A bezel closes a toy's solar panel from above. Children open and close the case by hand, and connect two wires through it.

Datum: the seam with the tray below; x runs aft, z up.
- Tray outline: 50.7 × 33.5 mm, x from -24.7 to 26, with an elliptical nose and 10 mm corners aft.
- Tray sockets at x -19.4, y ±7 and x 22, y ±11, 2.7 mm deep. One is round, 1.85 mm with ribs that leave 1.7 mm; the rest are slots of that width.
- Board: 31.5 × 25.8 × 0.8 mm, centred at x -0.75, resting on the seam and pressed up by foam.
- Solar cell on it: 27.6 × 24.2 mm, centred at x -1.9, top at z 2.4. It must not be covered.
- Two terminal coils reach z 1.3 at y ±6.4, aft of the board; their tails lie on the board, just as high, forward to x 12.4. Wires enter at x 18.5, and their poles must be plain to see: plus at y -6.4, minus at y 6.4.
- 200,000 a year.

Shade on one cell chokes a series string, so the frame must stay low and clear. It rises only to 2.8 mm, 0.4 mm above the cell, and the 30 × 24.6 mm window slopes outward at 22° above a 0.8 mm land.

The board is only 0.6 mm wider than the window on each long side, and 0.2 mm at a shallow notch in the middle. That margin is what the frame bears on: a pocket 0.8 mm deep in the underside takes the board and holds it down against the foam. Over the coils and their tails the pocket deepens to 1.4 mm, which clears them by 0.1 mm.

Four pegs, 1.8 mm across, reach 2.4 mm below the seam into the tray's ribbed sockets. A nail notch in each long side, 6 mm long and 0.7 mm high, lets a child prise the case open. Slots 2.2 mm wide run in from both sides to the coils, with a raised plus or minus beside each.

It is moulded in ABS. Underside and pegs lie in the core, and the halves shut in the window's land.

CAD program (CadQuery, mm):

```python
"""Panel frame."""

import cadquery as cq

WALL = 1.1
SIDES = (-1, 1)
LEAD = 0.3  # lead-in chamfer
MARK_L, MARK_W, MARK_H = 3.2, 0.8, 0.2  # polarity signs
COIL_WIRE, COIL_D, COIL_TURNS = 0.5, 4.5, 17  # wound tight, with 1.3 N of initial tension; it pinches a 0.3 wire end with 4 N
COIL_PITCH = COIL_WIRE + 0.005  # the turns are drawn just apart
COIL_L = COIL_PITCH * COIL_TURNS
COIL_ROOM = 0.7  # past the last turn, which the wire pushes on
TAIL_L = 1.15
TAIL_BEND = 0.75
TAIL_REACH = TAIL_L + 2 * TAIL_BEND
MODULE_NOSE, MODULE_TAIL, MODULE_W = -24.7, 26, 33.5
NOSE_L, TAIL_R = 14, 10
FRAME_H, FRAME_CROWN_X, FRAME_CROWN_R, FRAME_EDGE_R = 2.8, 3, 700, 1.3
WINDOW_X, WINDOW_L, WINDOW_W, WINDOW_LAND = -0.9, 30, 24.6, 1.6
WINDOW_NOTCH_L, WINDOW_NOTCH = 13, 0.4  # in the middle of both long edges
PRY_X, PRY_L, PRY_H = -10, 6, 0.7
FRAME_SIGN_X, FRAME_SIGN_Y = 22.2, 8.4
MODULE_PEGS = [(-19.4, 7), (22, 11)]  # join frame and tray
MODULE_PEG_D = 1.8
MODULE_PEG_L = 2.4
TERMINAL_SLOT_X, TERMINAL_SLOT_W, TERMINAL_SLOT_Y = 18.5, 2.2, 3.7
BOARD_X = -0.75
BOARD_L = 31.5
BOARD_T = 0.8
BOARD_END = BOARD_X + BOARD_L / 2
TERMINAL_X, TERMINAL_Y = BOARD_END + COIL_WIRE / 2 + 0.05, 6.4


def both_sides(points):
    return [(x, side * y) for x, y in points for side in SIDES]


def boat_plan(nose, widest, half, tail, corner, z=0):
    """An elliptical nose, straight sides and a square tail with round corners."""
    return (
        cq.Workplane("XY", origin=(0, 0, z))
        .moveTo(widest, half)
        .ellipseArc(widest - nose, half, 90, 270)
        .lineTo(tail - corner, -half)
        .tangentArcPoint((tail, -half + corner), relative=False)
        .lineTo(tail, half - corner)
        .tangentArcPoint((tail - corner, half), relative=False)
        .close()
    )


def peg(diameter, length, tip=LEAD):
    """A peg along +z with a lead-in at its tip."""
    return cq.Workplane("XY").circle(diameter / 2).extrude(length).faces(">Z").edges().chamfer(tip)


def polarity_sign(plus, length=MARK_L):
    sign = cq.Sketch().rect(MARK_W, length)
    if plus:
        sign = sign.rect(length, MARK_W).clean()
    return sign


def module_plan(inset=0, z=0):
    return boat_plan(MODULE_NOSE + inset, MODULE_NOSE + NOSE_L, MODULE_W / 2 - inset, MODULE_TAIL - inset, TAIL_R - inset, z)


def terminal_slots():
    """The two slots through which a wire is slid into a spring."""
    return (
        cq.Workplane("XY")
        .pushPoints(both_sides([(TERMINAL_SLOT_X, TERMINAL_SLOT_Y + MODULE_W / 4)]))
        .slot2D(MODULE_W / 2, TERMINAL_SLOT_W, 90)
    )


crown = (
    cq.Workplane("XZ", origin=(FRAME_CROWN_X, 0, FRAME_H - FRAME_CROWN_R))
    .circle(FRAME_CROWN_R)
    .extrude(MODULE_W, both=True)
)
blank = cq.Solid.makeLoft([module_plan().val(), module_plan(0.2, FRAME_H + 1).val()])
frame = cq.Workplane(obj=blank).intersect(crown).faces(">Z").edges().fillet(FRAME_EDGE_R)

# the underside bears on the board's margin, and arches over the springs
frame = frame.cut(module_plan(WALL).extrude(BOARD_T))
frame = frame.cut(
    cq.Workplane("XY")
    .pushPoints(both_sides([(TERMINAL_X - TAIL_REACH, TERMINAL_Y)]))
    .box(
        TAIL_REACH + COIL_L + COIL_ROOM,
        COIL_D - 0.5,
        BOARD_T + COIL_WIRE + 0.1,
        centered=(False, True, False),
    )
)

# window with a bevelled edge
window = cq.Sketch().rect(WINDOW_L, WINDOW_W).vertices().fillet(1)
frame = frame.cut(cq.Workplane("XY", origin=(WINDOW_X, 0, 0)).placeSketch(window).extrude(WINDOW_LAND))
frame = frame.cut(
    cq.Workplane("XY", origin=(WINDOW_X, 0, 0))
    .rect(WINDOW_NOTCH_L, WINDOW_W + 2 * WINDOW_NOTCH)
    .extrude(FRAME_H + 1)
)
frame = frame.cut(
    cq.Workplane("XY", origin=(WINDOW_X, 0, WINDOW_LAND)).placeSketch(window).extrude(FRAME_H, taper=-22)
)
frame = frame.cut(terminal_slots().extrude(FRAME_H + 1))

# a nail notch in each side, to prise the module open
frame = frame.cut(
    cq.Workplane("XZ", origin=(PRY_X, 0, 0))
    .polyline([(-PRY_L / 2, 0), (PRY_L / 2, 0), (PRY_L / 2 - PRY_H, PRY_H), (-PRY_L / 2 + PRY_H, PRY_H)])
    .close()
    .extrude(MODULE_W, both=True)
)

module_peg = peg(MODULE_PEG_D, BOARD_T + MODULE_PEG_L).rotate((0, 0, 0), (1, 0, 0), 180)
for x, y in both_sides(MODULE_PEGS):
    frame = frame.union(module_peg.translate((x, y, BOARD_T)))

# polarity signs over the terminals
top = FRAME_H - (FRAME_SIGN_X - FRAME_CROWN_X) ** 2 / (2 * FRAME_CROWN_R)
for side in SIDES:
    frame = frame.union(
        cq.Workplane("XY", origin=(FRAME_SIGN_X, side * FRAME_SIGN_Y, top + MARK_H))
        .placeSketch(polarity_sign(side < 0))
        .extrude(-3 * MARK_H)
    )

result = frame
```
